Inside a robot's ball-shaped wrist, a fixed axle must carry an idling sleeve and pass torque from a bevel wheel to the wrist's front half: 296 Nm steady, 395 Nm at peak, in both directions. Measured along its axis from the wrist's centre, the front half has a 30 mm bore from 51.6 to 88 mm, ending in a flat outer face of 74 mm diameter.

The sleeve turns on two needle bearings for a 25 mm track, from 33 to 49 mm on each side of the centre. The bevel wheel sits from −52 to −88 mm, and its hub runs in a bearing of its own. The axle goes in from the front half's outer face, and the wrist is filled with grease; 150 wrists are built a year.

Needles running straight on the axle ask for a hard, ground track, while the wheel's end needs toughness in torsion. Case-hardened 16MnCr5 gives both. The blank is turned, its end is milled, and the tracks are ground after hardening.

The axle is 25 mm through sleeve and wheel, then 30 mm in the front half's bore, with a 2 mm fillet at the step. The wheel is centred on a plain ground length and driven by twelve round-bottomed flutes, 24 mm long. Counting only the 22 mm core under them, the steady torque makes 16 × 296,000 / (π × 22³) = 142 MPa.

A 9 mm thick cap of 72 mm diameter closes the front half and takes six M8 screws. Two 8 mm dowels on a 56 mm circle carry the torque, at 395,000 / 56 = 7.1 kN each. The cap stays soft, so their holes can be reamed at assembly. An M8 thread in the far end holds the wheel on.

The part in FreeCAD (millimetres):

```python
"""Oblique spindle."""

import math
import FreeCAD as App
import Part
from FreeCAD import Vector

OBLIQUE = 61  # between the first and second roll, and between the second and third
EDGE = 0.5
SLIP = 0.03
POINT = 140  # of the drills
PITCH = {3: 0.5, 4: 0.7, 5: 0.8, 6: 1, 8: 1.25, 10: 1.5, 12: 1.75, 16: 2}
TAP_DRILL = {3: 2.5, 4: 3.3, 5: 4.2, 6: 5, 8: 6.8, 10: 8.5, 12: 10.2, 16: 14}
CLEAR = {3: 3.4, 4: 4.5, 5: 5.5, 6: 6.6, 8: 9, 10: 11, 12: 13.5, 16: 17.5}
FLUTE_D, FLUTE_DEPTH, FLUTE_RUN_OUT, FLUTE_PLAY = 6, 1.5, 2, 0.2  # round-bottomed splines: the cutter, the depth under the pilot, the radius of the run-out; the play over their tips
HK3516 = (35, 42, 16)
HK2516 = (25, 32, 16)
Z = Vector(0, 0, 1)


def sin(angle):
    return math.sin(math.radians(angle))


def cos(angle):
    return math.cos(math.radians(angle))


def tan(angle):
    return math.tan(math.radians(angle))


def circle(d, count, start=0):
    """Places on a bolt circle."""
    return [(d / 2 * cos(start + 360 * k / count), d / 2 * sin(start + 360 * k / count)) for k in range(count)]


def outline(corners):
    """A face in the XZ plane through corners (u, v) or (u, v, radius)."""
    points, ends, edges = [Vector(c[0], 0, c[1]) for c in corners], [], []
    for k, corner in enumerate(corners):
        here, r = points[k], corner[2] if len(corner) > 2 else 0
        back = (points[k - 1] - here).normalize()
        ahead = (points[(k + 1) % len(points)] - here).normalize()
        half = back.getAngle(ahead) / 2
        middle = here + (back + ahead).normalize() * (r / math.sin(half) - r) if r else None
        ends.append((here + back * (r / math.tan(half)), middle, here + ahead * (r / math.tan(half))))
    for a, b in zip(ends, ends[1:] + ends[:1]):
        if a[1] is not None:
            edges.append(Part.Arc(*a).toShape())
        edges.append(Part.LineSegment(a[2], b[0]).toShape())
    return Part.Face(Part.Wire(edges))


def turned(profile):
    """Revolves (radius, height) or (radius, height, fillet) about the Z axis."""
    return outline(profile).revolve(Vector(0, 0, 0), Z, 360)


class Bevel:
    """A straight bevel gear with 25 degree stub teeth and round roots. Its apex is the origin, its back toward +Z, and a gap lies on +X."""
    DEDENDUM = 1.15

    def __init__(self, module, teeth, mate, width):
        self.module, self.teeth, self.mate, self.width = module, teeth, mate, width

    @property
    def cone(self):
        return math.degrees(math.atan2(sin(OBLIQUE), self.mate / self.teeth + cos(OBLIQUE)))

    @property
    def distance(self):
        return self.module * self.teeth / 2 / sin(self.cone)

    def corner(self, height, toe=False):
        """Radius and z of the point so many modules above the pitch cone, at the heel or the toe."""
        f, h = 1 - toe * self.width / self.distance, height * self.module
        return f * (self.distance * sin(self.cone) + h * cos(self.cone)), f * (self.distance * cos(self.cone) - h * sin(self.cone))


POLE_D = 72
FRONT_POLE = 88
POLE_SCREWS = circle(56, 6)
POLE_DOWELS = circle(56, 2, 90)
BIG_WHEEL = Bevel(5, 20, 12, 17)
SPINDLE_BEARING_Z = 72
SPINDLE_PILOT = 30
SPINDLE_FILLET = 2
SPINDLE_SPLINE = (HK2516[0], 12, 24)  # pilot, count, length
WHEEL_FACE = round(BIG_WHEEL.corner(-BIG_WHEEL.DEDENDUM, True)[1], 1)  # from the centre to the toe of the big wheel, and to the front half's thrust face
SPINDLE_CAP_T = 9
SPINDLE_END = -SPINDLE_BEARING_Z - HK3516[2]
SPINDLE_STEP = WHEEL_FACE + 0.5 + SPINDLE_FILLET


def spindle_profile():
    """Fixed to the front half: it carries the idling sleeve, and the big wheel that turns the front half. The steady torque asks 142 MPa of the core under its flutes; that end is case hardened."""
    edge = 0.3
    tips = HK2516[0] / 2 - FLUTE_PLAY
    track = HK2516[0] / 2
    seat = (SPINDLE_PILOT - SLIP) / 2
    pole = POLE_D / 2
    track_z = SPINDLE_END + SPINDLE_SPLINE[2] + 0.5
    top = FRONT_POLE + SPINDLE_CAP_T
    return [
        (0, SPINDLE_END),
        (tips - edge, SPINDLE_END),
        (tips, SPINDLE_END + edge),
        (tips, track_z - EDGE),  # lead-in
        (track, track_z),
        (track, SPINDLE_STEP, SPINDLE_FILLET),
        (seat - edge, SPINDLE_STEP),
        (seat, SPINDLE_STEP + edge),
        (seat, FRONT_POLE),
        (pole - edge, FRONT_POLE),
        (pole, FRONT_POLE + edge),
        (pole, top - edge),
        (pole - edge, top),
        (0, top),
    ]


def cap_holes(d, places):
    """Through holes in the cap."""
    return [Part.makeCylinder(d / 2, SPINDLE_CAP_T + 1, Vector(u, v, FRONT_POLE - 0.5)) for u, v in places]


def flutes():
    pilot, count, length = SPINDLE_SPLINE
    r, end = FLUTE_D / 2, SPINDLE_END + length + FLUTE_RUN_OUT + 0.5
    flute = turned([(0, SPINDLE_END - 1), (r, SPINDLE_END - 1), (r, end, FLUTE_RUN_OUT), (0, end)])
    flute.translate(Vector(pilot / 2 - FLUTE_DEPTH + r, 0, 0))
    return [flute.rotated(Vector(0, 0, 0), Z, 360 * k / count) for k in range(count)]


def tapped(thread, depth):
    """A blind thread in the spindle's end, with its drilled hole."""
    r, drill_r = thread / 2, TAP_DRILL[thread] / 2
    full = SPINDLE_END + depth
    bottom = full + math.ceil(3 * PITCH[thread])
    return turned([
        (0, SPINDLE_END - 1),
        (r, SPINDLE_END - 1),
        (r, full),
        (drill_r, full),
        (drill_r, bottom),
        (0, bottom + drill_r / tan(POINT / 2)),
    ])


SPINDLE_CUTS = cap_holes(CLEAR[8], POLE_SCREWS) + cap_holes(8, POLE_DOWELS) + flutes() + [tapped(8, 14)]

result = turned(spindle_profile()).cut(SPINDLE_CUTS)
Part.show(result)
```
